For a glazed cabinet door of about 12 kg we need the upright member on the hinge side.

Heights are from the door's lower edge. Three horizontal rails, 30 x 30 mm, butt against its inner edge, centred at 15, 680 and 1,335, each with one M8 thread in the middle of its end. Four hinges sit on the front face, centred at 89, 472, 855 and 1,238. Each has two M5 countersunk screws, 30 apart, on a line 15 from the stile's outer edge. They need some height adjustment when the door is hung. Corner plates and the blocks that hold the panes also fasten to the inner edge, anywhere along it.

The cabinet's header is 1,354 above the datum. The door is 694 wide and opens by 180 degrees. 100 a year.

Hinges that must be adjusted and blocks that may go anywhere both ask for a continuous slot. A 30 x 30 slot extrusion in 6063-T6 has one in each face, and its front slot lies 15 mm from the edge, right on the hinge line. It matches the rails, so the door's frame is flush.

It is sawn to 1,350 mm, which ends it level with the top rail and 4 mm under the header.

The only machining is three 7 mm holes at 15, 680 and 1,335 mm. The rails' M8 screw heads sit inside the inner slot, and a key reaches them through these holes from the hinge side. The stile itself needs no threads.

The door's weight loads it lightly: 118 N acting 347 mm from the hinge edge, over 1,149 mm between the outer hinges, pulls at the top one and presses on the bottom one with about 36 N each.

The model, in CadQuery:

```python
"""Hinge stile."""

import math
import cadquery as cq

CORE = {8: 6.8}  # tap drills
CELL = 30
SLOT_W, LIP, CAVITY_W, SLOT_DEEP = 8.2, 2.1, 16.5, 9
WEB = 2  # webs and skins inside the section
CORNER_R, CORNER_VOID = 2, 4.2
KEY_HOLE = 7  # lets the key reach a blind joint's screw
DOOR_Z = 116
DOOR_H = 1350
DOOR_RAIL_Z = (DOOR_Z + CELL / 2, 796, DOOR_Z + DOOR_H - CELL / 2)


def profile_bar(length):
    """Slot profile of one cell, with an M8 core."""
    floor, core = CELL / 2 - SLOT_DEEP, CELL / 2 - SLOT_DEEP - WEB / math.sqrt(2)
    slope = CAVITY_W / 2 - core
    half_slot = [(SLOT_W / 2, 1), (SLOT_W / 2, -LIP), (CAVITY_W / 2, -LIP), (CAVITY_W / 2, slope - SLOT_DEEP), (core, -SLOT_DEEP)]
    void_pitch = CELL - 2 * floor + 5

    bar = (
        cq.Workplane("XY")
        .rect(CELL, CELL)
        .extrude(length)
        .edges("|Z")
        .fillet(CORNER_R)
        .faces(">Z")
        .workplane()
        .hole(CORE[8])
        .faces(">Z")
        .workplane()
        .rect(void_pitch, void_pitch, forConstruction=True)
        .vertices()
        .hole(CORNER_VOID)
    )
    slot = (
        cq.Workplane("XY", origin=(0, CELL / 2, 0))
        .polyline(half_slot[::-1] + [(-u, v) for u, v in half_slot])
        .close()
        .extrude(length)
    )
    for turn in (0, 90, 180, 270):
        bar = bar.cut(slot.rotate((0, 0, 0), (0, 0, 1), turn))
    return bar


STILE_HOLES = [(0, z - DOOR_Z) for z in DOOR_RAIL_Z]
length = DOOR_H

bores = (
    cq.Workplane("YZ")
    .pushPoints(STILE_HOLES)
    .circle(KEY_HOLE / 2)
    .extrude(CELL / 2, both=True)
)

result = profile_bar(length).cut(bores)
```
